Two of these members form the upper arm and forearm of a desktop robot arm, so 400 are needed a year. Two parallel joint axes lie 55 mm apart; sideways sizes are from the middle plane. At the lower axis the member swings 90° each way over a servo and its plates, 15.7 mm to each side and 12.4 mm in radius above the axis; it is driven by a horn with a 7 mm hub and a 1.5 mm arm starting at 18.2 mm, and runs on a 3 mm steel journal from 15.7 to 19.7 mm on the other side. At the upper axis it holds a servo 11.8 mm wide and 11.3 mm to each side, whose case ends 16.3 mm and tab 21.3 mm below the axis, with one tab screw at 19 mm and, on the horn side, the tab's face at 7.2 mm and gear domes out to 15.5 mm; the next fork, 32.4 mm inside, passes over it and needs an M2 pivot screw, and either joint can stall at 0.18 N m.

A stalled joint bends the link, so it is printed in PLA lying flat, with the layers running along it. It is 12 mm deep, just over the servo's width.

The fork's cheeks start at 16.2 mm, 0.5 mm clear of the plates, and are 4.3 mm thick. That sinks the horn's arm 0.8 mm below the outer face. The idler bore is drilled to 3.1 mm for the journal. The web begins 19.5 mm above the lower axis, which clears the 12.4 mm radius.

Two 4 mm plates rise from the web, tied by a 3.5 mm rung under the servo. One takes the M2 screw; the other is short and cradles the servo over a step. The first has a 5.8 mm hole for the tab screw's driver. If that plate alone took 0.18 N m, the stress at the hole would be 180 ÷ 85 mm³ = 2.1 MPa, which PLA carries easily.

The model, in build123d:

```python
"""Link."""

from math import acos, cos, degrees, radians, sin
from build123d import *

SERVO_LENGTH = 22.2
SERVO_WIDTH = 11.8
SERVO_SHOULDER = 22.6
SERVO_MID = (SERVO_WIDTH - SERVO_LENGTH) / 2  # middle of the case, from the shaft
TAB_UNDER = 16
TAB_TOP = 18.5
TAB_PITCH = 27.6
TAB_HOLES = (SERVO_MID - TAB_PITCH / 2, SERVO_MID + TAB_PITCH / 2)
DOME_D, SMALL_DOME_D, SMALL_DOME_X = 11.6, 5, 6.2
SPLINE_TOP = 29.5
SEAT_PLAY = 0.4  # a side, round the case where it isn't seated
CRADLE_PLAY = 0.15  # a side, round the gear domes of a pitch servo
HORN_HUB_D = 7
HORN_TIP_D = 4
HORN_REACH = 14
HORN_ARM = 1.5
HORN_TAPER = (HORN_HUB_D - HORN_TIP_D) / 2 / HORN_REACH  # of each flank
HORN_PLAY, HORN_GRIP = 0.15, 0.05  # a side: the seat's walls stand clear and only its crush ribs are tight, so the horn has no play and doesn't split the print
RIB_D, HUB_RIBS, ARM_RIB_X = 2, 3, 12  # crush ribs round the hub, and on both flanks of an arm, where they carry the torque
PILOT_D = 1.6
TAB_SCREW = 8
PILOT_DEPTH = TAB_SCREW - (TAB_TOP - TAB_UNDER) + 1
LEAD_IN = 0.4  # chamfer on seats and ends
PIVOT_BORE_D = 3.1
PIVOT_D = 2
PIVOT_GRIP, PIVOT_PILOT_D = 2 * PIVOT_D, 1.7  # it forms its own thread
CHEEK_GAP = 0.5  # the horn holds the fork sideways
LINK_LENGTH, LINK_DEPTH, END_R = 55, 12, 7.5
PLATE_IN, FORK_OUT = SERVO_SHOULDER / 2 + SEAT_PLAY, 20.5
PLATE_OUT = PLATE_IN + PIVOT_GRIP
FORK_IN = PLATE_OUT + CHEEK_GAP
FORK_TOP, FORK_WEB, CORNER_R, RUNG_Z, RUNG = 23.5, 4, 1, 29.5, 3.5
SHORT_PLATE_DROP, ACCESS_D, LINK_RECESS = 4, 5.8, 16.8
PITCH_SERVO_Y = SEAT_PLAY - PLATE_IN  # the servo's bottom
ON = (Align.CENTER, Align.CENTER, Align.MIN)
UNDER = (Align.CENTER, Align.CENTER, Align.MAX)
FROM_X = (Align.MIN, Align.CENTER)
FLIP = Rot(180, 0, 0)


def polar(radius, angle):
    return radius * cos(radians(angle)), radius * sin(radians(angle))


def across(y, z=0):
    """The plane square to a pitch axis at y: its x runs along the link, its normal toward the horn side."""
    return Plane((0, y, z), x_dir=(0, 0, 1), z_dir=(0, 1, 0))


def horn_outline(reach=HORN_REACH, play=0.0, arms=1):
    """A horn's tapered arm along +x, or the recess that takes it."""
    root = HORN_HUB_D / 2 + play
    tip, flank = root - HORN_TAPER * reach, degrees(acos(HORN_TAPER))
    (x0, y0), (x1, y1) = polar(root, flank), polar(tip, flank)
    with BuildSketch() as outline:
        Circle(root)
        with PolarLocations(0, arms):
            Polygon((x0, -y0), (reach + x1, -y1), (reach + x1, y1), (x0, y0), align=None)
        with PolarLocations(reach, arms):
            Circle(tip)
    return outline.sketch


def link_outline(length):
    """A plate along +x whose end is an arc about the axis at the origin."""
    with BuildSketch() as outline:
        Circle(END_R)
        Rectangle(2 * END_R, LINK_DEPTH, mode=Mode.INTERSECT)
        Rectangle(length, LINK_DEPTH, align=FROM_X)
    return outline.sketch


def crush_rib(height):
    """A round rib on z = 0, with a lead-in at its top."""
    with BuildPart() as rib:
        Cylinder(RIB_D / 2, height, align=ON)
        chamfer(rib.edges().group_by(Axis.Z)[-1], LEAD_IN)
    return rib.part


def horn_seat(depth, floor, reach, arms=1):
    """What is cut away for a horn: the recess with its lead-in above z = 0, the hub's hole below, both less their crush ribs."""
    stand_off = RIB_D / 2 - HORN_GRIP  # of a rib's centre, from the horn
    with BuildPart() as seat:
        extrude(horn_outline(reach, HORN_PLAY, arms), amount=depth - LEAD_IN)
        loft([Plane.XY.offset(depth - LEAD_IN + flare) * horn_outline(reach, flare + HORN_PLAY, arms) for flare in (0, LEAD_IN)], ruled=True)
        Cylinder(HORN_HUB_D / 2 + HORN_PLAY, floor, align=UNDER)
        with Locations((0, 0, -floor)), PolarLocations(HORN_HUB_D / 2 + stand_off, HUB_RIBS, 180):
            add(crush_rib(floor), mode=Mode.SUBTRACT)
        with PolarLocations(ARM_RIB_X, arms), GridLocations(0, 2 * (HORN_HUB_D / 2 - HORN_TAPER * ARM_RIB_X + stand_off), 1, 2):
            add(crush_rib(HORN_ARM + LEAD_IN), mode=Mode.SUBTRACT)
    return seat.part


def pivot_bore(length):
    """What is cut away for a pivot above z = 0: a plain bore with its lead-in."""
    bore, mouth = PIVOT_BORE_D / 2, LEAD_IN / 2
    with BuildPart() as cut:
        Cylinder(bore, length, align=ON)
        with Locations((0, 0, length)):
            Cone(bore, bore + mouth, mouth, align=UNDER)
    return cut.part


def fork(top, recess):
    """Two cheeks and their web: one takes the horn, the other turns on the pivot."""
    floor = PITCH_SERVO_Y + SPLINE_TOP
    with BuildPart() as part:
        extrude(across(0) * link_outline(top), amount=FORK_OUT, both=True)
        fillet(part.edges().filter_by(Axis.X).group_by(Axis.Z)[-1], CORNER_R)
        with Locations((0, 0, top - FORK_WEB)):
            Box(LINK_DEPTH, 2 * FORK_IN, top + END_R, align=UNDER, mode=Mode.SUBTRACT)
        chamfer(part.edges().filter_by(GeomType.CIRCLE).filter_by_position(Axis.Z, -END_R, 0), LEAD_IN)
        with Locations(across(floor)):
            add(horn_seat(FORK_OUT - floor, floor - FORK_IN, recess), mode=Mode.SUBTRACT)
        with Locations(across(-FORK_IN).location * FLIP):
            add(pivot_bore(FORK_OUT - FORK_IN), mode=Mode.SUBTRACT)
    return part.part


def servo_seat(tall, short, depth, drop, access_d):
    """The plates round a pitch servo, whose axis is at the origin. tall carries the pivot, short the cradle and the step that the case stands on; the step's foot is drop below the axis."""
    step_y, step_top = PITCH_SERVO_Y + TAB_TOP, SERVO_MID - SERVO_LENGTH / 2
    with BuildPart() as seat:
        extrude(across(-PLATE_OUT) * tall, amount=PLATE_OUT - PLATE_IN)
        extrude(across(PLATE_IN) * short, amount=PLATE_OUT - PLATE_IN)
        chamfer(seat.edges().filter_by(GeomType.CIRCLE).filter_by_position(Axis.Z, 0, END_R + LEAD_IN), LEAD_IN)
        with BuildSketch(across(PLATE_IN)):  # the cradle has a little play round both gear domes: it roughly centres the shaft, and backs up step and tab screw against the torque
            Circle(DOME_D / 2 + CRADLE_PLAY)
            SlotCenterToCenter(2 * SMALL_DOME_X, SMALL_DOME_D + 2 * CRADLE_PLAY)
        extrude(amount=PLATE_OUT - PLATE_IN, mode=Mode.SUBTRACT)
        with BuildSketch(across(step_y, -drop)):
            Rectangle(drop + step_top, depth, align=FROM_X)
        extrude(amount=PLATE_IN - step_y)
        chamfer(seat.edges().sort_by_distance((0, step_y, step_top))[0], LEAD_IN)
        with BuildSketch(across(step_y, TAB_HOLES[0])):
            Circle(PILOT_D / 2)
        extrude(amount=PILOT_DEPTH, mode=Mode.SUBTRACT)
        with BuildSketch(across(-PLATE_OUT)):
            Circle(PIVOT_PILOT_D / 2)
            with Locations((TAB_HOLES[0], 0)):
                Circle(access_d / 2)  # for the tab screw and its driver
        extrude(amount=PLATE_OUT - PLATE_IN, mode=Mode.SUBTRACT)
    return seat.part


drop = LINK_LENGTH - FORK_TOP
with BuildSketch() as short:
    with Locations((-drop, 0)):
        Rectangle(drop - SHORT_PLATE_DROP, LINK_DEPTH, align=FROM_X)
tall = Rot(0, 0, 180) * link_outline(drop)
with BuildPart() as link:
    add(fork(FORK_TOP, LINK_RECESS))
    with Locations((0, 0, LINK_LENGTH)):
        add(servo_seat(tall, short.sketch, LINK_DEPTH, LINK_LENGTH - RUNG_Z, ACCESS_D))
    with Locations((0, 0, RUNG_Z)):
        Box(LINK_DEPTH, 2 * PLATE_IN, RUNG, align=ON)

result = link.part
```
